Design the drive-side rail of our 1,150 mm wide belt conveyors, two per line, 60 a year. Datum: the driven drum's axis, x toward the tail drum at 2,525.

The rail's inner face stands 35 mm from the belt's edge. At x = 0 a gearmotor bolts on outside by four M8 at ±70 and ±28 mm, and its 30 mm shaft passes through. Five M10 bolts at axis height, x = 200 to 2,325 in equal steps, hold the belt's bed. Feet stand below, at x = 190, 1,260 and 2,335; one M10 each goes down through the lower flange into a nut on the foot. On one of the two conveyors a portal stands on top, with posts at x = 980 and 1,900, 0.6 kN each, on M10 pairs 150 mm apart. Feet and posts are drilled 35 mm outside the inner face. A slotted plate, from x = 2,350 on, is welded outside for the tail bearing. Bed, belt and bags add 0.5 kN per metre.

Bolts go through the rail's side, bottom and top, and those of the feet have their heads inside it, so the rail is a channel with its back to the belt: 120 × 60 × 4 mm in S235. It is laser cut flat, with all holes in one pass, and then folded. The holes set the drum, bed and portal to each other, and this way they don't depend on marking out.

It runs from x = -95 to 2,430. That carries the gearmotor's flange, and overlaps the tail's slotted plate by 80 mm for welding. The shaft gets a 45 mm hole, as the gearmotor locates it. The 60 mm flanges hold the 35 mm bolt line with room for a washer.

Between the last two feet, post and belt load bend the rail with about 0.23 kNm; over 34,700 mm³ that is 7 MPa. Both conveyors get the portal's holes, so there is only one kind of drive-side rail.

The model, in build123d:

```python
"""Turning motor rail. The origin is midway between the drums (the brief's x = 1,262.5), at axis height on the inner face; z runs toward the driven drum, x up and y outward."""

from collections import namedtuple
from build123d import *

Z = Vector(0, 0, 1)
SIDES = (-1, 1)
CORNERS = [(i, j) for i in SIDES for j in SIDES]
SHAFT_D = 30
RAIL_H, RAIL_W, RAIL_T = 120, 60, 4  # side rail of the conveyors
RAIL = {"type": "channel", "w": RAIL_H, "h": RAIL_W, "wall": RAIL_T}
RAIL_GAUGE = 35  # bolt line in its flanges, from the web
Thread = namedtuple("Thread", "pitch flats head nut clear")  # ISO 4017, ISO 4032, ISO 273
THREADS = {5: Thread(0.8, 8, 3.5, 4.7, 5.5), 6: Thread(1, 10, 4, 5.2, 6.6), 8: Thread(1.25, 13, 5.3, 6.8, 9), 10: Thread(1.5, 16, 6.4, 8.4, 11),
           12: Thread(1.75, 18, 7.5, 10.8, 13.5), 16: Thread(2, 24, 10, 14.8, 17.5), 20: Thread(2.5, 30, 12.5, 18, 22)}
CLEAR = {d: thread.clear for d, thread in THREADS.items()}
Bearing = namedtuple("Bearing", "name long wide bolts bolt hole flange hub high rim ring grub")  # UCFL206 and UCFL212, by shaft diameter
BEARINGS = {30: Bearing("Flange bearing", 148, 80, 117, 12, 16, 14, 31, 40.2, 40, 38.1, (6, 5)), 60: Bearing("Lift bearing", 250, 140, 202, 20, 23, 18, 48, 68.7, 76, 65.1, (10, 10))}
SHAFT_PASS = 15  # a shaft's hole in a wall is this much wider
TakeUp = namedtuple("TakeUp", "travel back high t")  # outward from where the shaft is drawn; the slotted plate's length behind the shaft, its height and thickness
BELT_TAKE_UP = TakeUp(38, 175, 100, 8)
MOTOR_BOLT = 8
MOTOR_BOLTS = [(70 * i, 28 * j) for i, j in CORNERS]
POST_FOOT_BOLTS = [(-75, 0), (75, 0)]
RAIL_END = 95
Belt = namedtuple("Belt", "width span side feet bays sheets take_up")  # side: where the motor sits; bays: between the bed's ribs
WIDE_BELT = Belt(1150, 2525, 1, (190, 1260, 2335), 4, 1, BELT_TAKE_UP)
FLATTENER_BELT = Belt(650, 2175, 1, (260, 825, 1905), 3, 1, BELT_TAKE_UP)
TURNING_X = 1700
BED_BOLT_END = 200
TURNER_POST_X = (2680, 3600)


def profile(section):
    w, h, wall = section.get("w"), section.get("h"), section.get("wall")
    with BuildSketch() as sketch:
        if section["type"] == "box":
            RectangleRounded(w, h, section["r"])
            RectangleRounded(w - 2 * wall, h - 2 * wall, section["r"] - wall, mode=Mode.SUBTRACT)
        elif section["type"] == "channel":
            Rectangle(w, h, align=(Align.CENTER, Align.MIN))
            with Locations((0, wall)):
                Rectangle(w - 2 * wall, h, align=(Align.CENTER, Align.MIN), mode=Mode.SUBTRACT)
        elif section["type"] == "angle":
            Polygon((0, 0), (w, 0), (w, wall), (wall, wall), (wall, h), (0, h), align=None)
        elif section["type"] == "rect":
            Rectangle(w, h)
        else:
            Circle(section["d"] / 2)
            if wall:
                Circle(section["d"] / 2 - wall, mode=Mode.SUBTRACT)
    return sketch.sketch


def bar(section, start, end=None):
    """A length of stock along z; one size alone is the length, centred on the origin."""
    start, end = (-start / 2, start / 2) if end is None else (start, end)
    extrude(Pos(0, 0, start) * profile(section), end - start, dir=Z)


def rounds(d, start, end, points=((0, 0),), plane=Plane.XY, mode=Mode.ADD):
    with BuildSketch(plane.offset(start)) as sketch:
        with Locations(*points):
            Circle(d / 2)
    extrude(sketch.sketch, end - start, mode=mode)


def web_holes(d, points):
    """Holes through a beam's web at (along, across)."""
    rounds(d, -200, 200, points, Plane.ZX, Mode.SUBTRACT)


def flange_holes(d, gauge, stations, side):
    """Holes through the flange on the +x or -x side, or through both (0), at the gauge from the back."""
    rounds(d, 0 if side > 0 else -1000, 0 if side < 0 else 1000, [(gauge, s) for s in stations], Plane.YZ, Mode.SUBTRACT)


def bearing_seat(points, d=SHAFT_D, cut=web_holes):
    cut(d + SHAFT_PASS, points)
    cut(CLEAR[BEARINGS[d].bolt], [(u + s * BEARINGS[d].bolts / 2, v) for u, v in points for s in SIDES])


def motor_seat(u, v=0, cut=web_holes):
    cut(SHAFT_D + SHAFT_PASS, [(u, v)])
    cut(CLEAR[MOTOR_BOLT], [(u + a, v + b) for a, b in MOTOR_BOLTS])


def bed_bolts(b):
    return [BED_BOLT_END + k * (b.span - 2 * BED_BOLT_END) / b.bays for k in range(b.bays + 1)]


def belt_rail(b, side, feet=((0, 0),), posts=()):
    along = lambda x: side * (b.span / 2 - x)
    bar(RAIL, *sorted((along(-RAIL_END), along(b.span - RAIL_END))))
    if side == b.side or b is FLATTENER_BELT:  # the upper flattener belt has its motor on the other rail
        motor_seat(along(0))
    if side != b.side or b is FLATTENER_BELT:
        bearing_seat([(along(0), 0)])
    web_holes(CLEAR[10], [(along(x), 0) for x in bed_bolts(b)])
    flange_holes(CLEAR[10], RAIL_GAUGE, [along(x + u) for x in b.feet for u, v in feet], -1)
    if posts:
        flange_holes(CLEAR[10], RAIL_GAUGE, [along(x + u) for x in posts for u, v in POST_FOOT_BOLTS], 1)


with BuildPart() as piece:
    belt_rail(WIDE_BELT, 1, posts=[x - TURNING_X for x in TURNER_POST_X])

result = piece.part
```
